A winch gearbox, 86 mm thick, hangs between the two 5 mm legs of a U-shaped bracket, and a pair of these bars holds the legs at that distance just above it. Each bar's axis is 14 mm above the gearbox and 25 mm below the bracket's roof, and M8 bolts enter from both ends, reaching up to 15 mm into the bar. Under full load the bracket's roof bends and squeezes the legs together with about 0.8 kN along each bar; one bar also takes a bolt of the hand lever that turns the winch, the air is damp, and 60 bars are made a year.

The bar has to be as long as the gearbox is thick, so both ends are faced to 86 mm. The bolts then pull the legs onto bar and gearbox alike.

A diameter of 16 leaves 4 mm of wall round an M8 thread and 6 mm of air above the gearbox. The ring at the thread has 151 mm², so 0.8 kN is only about 5 MPa and plain S235 will do.

The threads are 22 deep, more than the longest bolt reaches, and 30 mm of the middle stays solid. Both ends get a 1 mm chamfer. Facing, drilling and tapping are all done on the lathe; the bar is then powder coated with its threads and end faces masked, since some 0.08 mm of powder on each face would make it longer than the gearbox is thick, and would creep under the bolts' pull and slacken them.

The model, in build123d:

```python
"""Tie bar."""

from build123d import *

CASE_T = 86
TIE_D = 16
TIE_EDGE = 1
SHAFT_TAP_L = 22
PITCH = {3: 0.5, 4: 0.7, 5: 0.8, 6: 1, 8: 1.25, 10: 1.5, 16: 2, 20: 2.5}


def outline(*points):
    """A closed outline through (x, y), or (x, y, radius) at a rounded corner."""
    corners = [p[:2] for p in points]
    turn = sum(a[0] * b[1] - a[1] * b[0] for a, b in zip(corners, corners[1:] + corners[:1]))
    with BuildSketch(mode=Mode.PRIVATE) as s:
        Polygon(*(corners if turn > 0 else corners[::-1]), align=None)
        for x, y, r in (p for p in points if len(p) == 3):
            fillet(s.vertices().sort_by_distance((x, y, 0))[0], r)
    return s.sketch


def revolved(*points):
    """A round body about Z from its half section (r, z), or (r, z, radius)."""
    section = outline(*points)
    with BuildPart(mode=Mode.PRIVATE) as p:
        with BuildSketch(Plane.XZ):
            add(section)
        revolve(axis=Axis.Z)
    return p.part


def blind_hole(d, depth, z, way):
    """Half section of a tapped hole from the face z along way, with its drilling below, from mouth to axis."""
    core, drilled = (d - PITCH[d]) / 2, depth + 3 * PITCH[d]
    return [(d / 2, z), (d / 2, z + way * depth), (core, z + way * depth), (core, z + way * drilled), (0, z + way * (drilled + 0.6 * core))]


r = TIE_D / 2

result = revolved(*blind_hole(8, SHAFT_TAP_L, 0, 1), *blind_hole(8, SHAFT_TAP_L, CASE_T, -1)[::-1], (r - TIE_EDGE, CASE_T), (r, CASE_T - TIE_EDGE), (r, TIE_EDGE), (r - TIE_EDGE, 0))
```
